A truck's tiller is a steel tube, 60 deep (x) and 70 wide (y), with 2.5 mm walls and inner corner radii of 12.5. It folds backward about a pin 44 mm below its open lower end. Fully folded, the tube's rear wall lands on two solid stops. They touch it within 9 mm of the open end, between 9.5 and 20 mm from the middle on both sides, where its flat ends.

If someone leans on the grips with 300 N, 850 mm from the pin, the stops press with 5.3 kN together. The thin wall would buckle inward there, so each rear corner of the tube's mouth needs backing from inside.

A gas spring moves in the middle of the tube: keep 10 mm to each side of the centre line free. A rounded joint, 37 mm in radius about the pin, turns just below the mouth. 600 a year.

The stop's force has to reach the tube's side walls without bending the rear wall. A small corner plate does that: 8 mm S235, laser-cut and welded in flush with the tube's end, which covers nearly all of the 9 mm where the stop lands.

Its outer corner has the tube's inner radius of 12.5, so it seats against both walls. Along the rear wall it runs from 12 to 32.5 mm off the middle, and so leaves the gas spring its space. Along the side wall it reaches 19.5 mm forward. A sloping edge joins the two legs, each 7 mm deep at its end.

Each plate takes half of the 5.3 kN on the 8 mm of its edge that lies behind the stop: 2,650 / (8 x 8) = 41 MPa. The same piece, turned over, fits the other corner. It lies wholly above the mouth, 7 mm clear of the turning joint.

CAD program (FreeCAD, mm):

```python
"""Tiller gusset. Fills a rear corner of the tube's mouth, where one of the two stops bears."""

import math

import FreeCAD as App
import Part
from FreeCAD import Vector

TUBE_X = 60
TUBE_Y = 70
TUBE_T = 2.5
TUBE_R = 15
GUSSET_T = 8

x, y = TUBE_T - TUBE_X / 2, TUBE_Y / 2 - TUBE_T
r = TUBE_R - TUBE_T

start = Vector(x + r, y, 0)
middle = Vector(x + r - r * math.sqrt(0.5), y - r + r * math.sqrt(0.5), 0)
end = Vector(x, y - r, 0)

sides = Part.makePolygon([end, Vector(x, 12, 0), Vector(x + 7, 12, 0), Vector(-8, y - 7, 0), Vector(-8, y, 0), start])
corner = Part.Arc(start, middle, end).toShape()
profile = Part.Face(Part.Wire(sides.Edges + [corner]))

result = profile.extrude(Vector(0, 0, GUSSET_T))
Part.show(result)
```
